A gripper arm twists onto a ring and must stay there until a user presses a button on the arm. Datum: ring axis, arm's underside; x along the arm, z up, in mm.

- The ring's underside is at z 9.65 and its radius is 14.6. Its notch starts at x 13.1 and is 2.95 wide at the mouth, from y -1.25 to 1.7; the flank at -y leans inward by 12°. The arm twists on toward +y, up to its stops.
- The arm's cover lies from z 8.2 to 9.5. Its opening will follow the button.
- A guide hole of about 2.3 diameter is at x 21.6, its rim at z 5.3; it goes through the arm's underside. A spring of 5.4 outside diameter stands round it on z 1.3 and pushes up with about 3 N.
- A finger reaches the button from above only beyond x 20.
- The lock must take up play in the twist, and hold 23 N sideways at the notch.
- Room: x up to 30, 8 wide.
- Damp air; 3,000 a year.

The button is a sliding bolt in acetal, which moves freely in its guide without grease. It is moulded in one piece with its nose and guide pin.

The nose is 3 mm wide at its foot and 2.7 mm at the notch's mouth, and enters the notch by 0.8 mm. One flank leans 12° like the notch, and the other bears on the cover without play. The spring thus wedges the arm against its stops. The nose can rise another 0.7 mm, which takes up 0.15 mm of play. Then its shoulders and tail meet the cover, so it cannot escape.

With friction of about 0.2 on each flank, a slope of tan 12° = 0.21 does not push the bolt down under load. The 23 N acts on about 1 mm², or 23 MPa.

Pressing moves it 1.1 mm to the guide's rim, and the nose then clears the ring by 0.3 mm. The body runs from x 15.2 to 28, so 8 mm lies within a finger's reach. Four shallow grooves give grip.

The part in CadQuery (millimetres):

```python
"""Release button. Its nose wedges in the pale ring's notch and keeps the bayonet on its stops. It can rise 0.7 further, which takes up 0.15 of play,
before its shoulders and its tail meet the cover."""

import math
import cadquery as cq

DRAFT = 0.6
RUN = 0.15
SHELL_H = 8.2
COVER_T = 1.3
HUB_RING_Z = SHELL_H + COVER_T + RUN
CORNER_R = 0.8
BUTTON_X = (15.2, 28)
BUTTON_W = 5.8
BUTTON_Z = (6.4, 10.55)
BUTTON_PIN = 2.2
NOSE_X, NOSE_W, NOSE_CATCH, NOSE_WEDGE, TAKE_UP = 13.3, 3, 0.8, 12, 0.7

BUTTON_AT = (sum(BUTTON_X) / 2, 0)


def wedge_y(z):
    """The sloping flank that the button's nose and the ring's notch share."""
    return 0.25 - NOSE_W / 2 + (z - HUB_RING_Z) * math.tan(math.radians(NOSE_WEDGE))


(bottom, top), nose, tail = BUTTON_Z, HUB_RING_Z + NOSE_CATCH, SHELL_H - TAKE_UP
(x0, x1), w, n, r = BUTTON_X, BUTTON_W / 2, NOSE_W / 2, CORNER_R / 2

# The nose's +y flank has no play: its wedge presses it against the cover.
button = (
    cq.Workplane("XY", origin=(0, 0, bottom))
    .moveTo(x0, -n)
    .lineTo(x0, -w)
    .lineTo(x1 - 1, -w)
    .tangentArcPoint((1, 1))
    .lineTo(x1, w - 1)
    .tangentArcPoint((-1, 1))
    .lineTo(x0, w)
    .lineTo(x0, n)
    .lineTo(NOSE_X + r, n)
    .tangentArcPoint((-r, -r))
    .lineTo(NOSE_X, r - n)
    .tangentArcPoint((r, -r))
    .close()
    .extrude(top - bottom, taper=DRAFT)
)

# Nose: sloping flank and lowered top
nose_length = x0 + 0.05 - (NOSE_X - 1)
flank = (
    cq.Workplane("YZ", origin=(NOSE_X - 1, 0, 0))
    .polyline([(wedge_y(SHELL_H), SHELL_H), (wedge_y(top), top), (-NOSE_W, top), (-NOSE_W, SHELL_H)])
    .close()
    .extrude(nose_length)
)
nose_top = cq.Workplane("XY", origin=(NOSE_X - 1, -NOSE_W, nose)).box(
    nose_length, 2 * NOSE_W, top - nose, centered=False
)
button = button.cut(flank).cut(nose_top)

# Shoulders and tail
shoulder_x = NOSE_X + 0.7 + RUN
shoulders = cq.Workplane("XY", origin=(shoulder_x, 0.05 - w, bottom)).box(
    x0 + 1 - shoulder_x, BUTTON_W - 0.1, tail - bottom, centered=False
)
tail_pad = cq.Workplane("XY", origin=(x1 - 1, -2, bottom)).box(2.6, 4, tail - bottom, centered=False)
button = button.union(shoulders).union(tail_pad)

# Pin
pin = cq.Solid.makeCone(
    BUTTON_PIN / 2,
    BUTTON_PIN / 2 - bottom * math.tan(math.radians(DRAFT)),
    bottom,
    cq.Vector(*BUTTON_AT, bottom),
    cq.Vector(0, 0, -1),
)
button = button.union(cq.Workplane(obj=pin))

# Grip grooves
grooves = (
    cq.Workplane("XY", origin=(0, 0, top - 0.4))
    .pushPoints([(x1 - 1.6 - 1.9 * k, 0) for k in range(4)])
    .rect(1, 2 * BUTTON_W)
    .extrude(0.4)
)
result = button.cut(grooves)
```
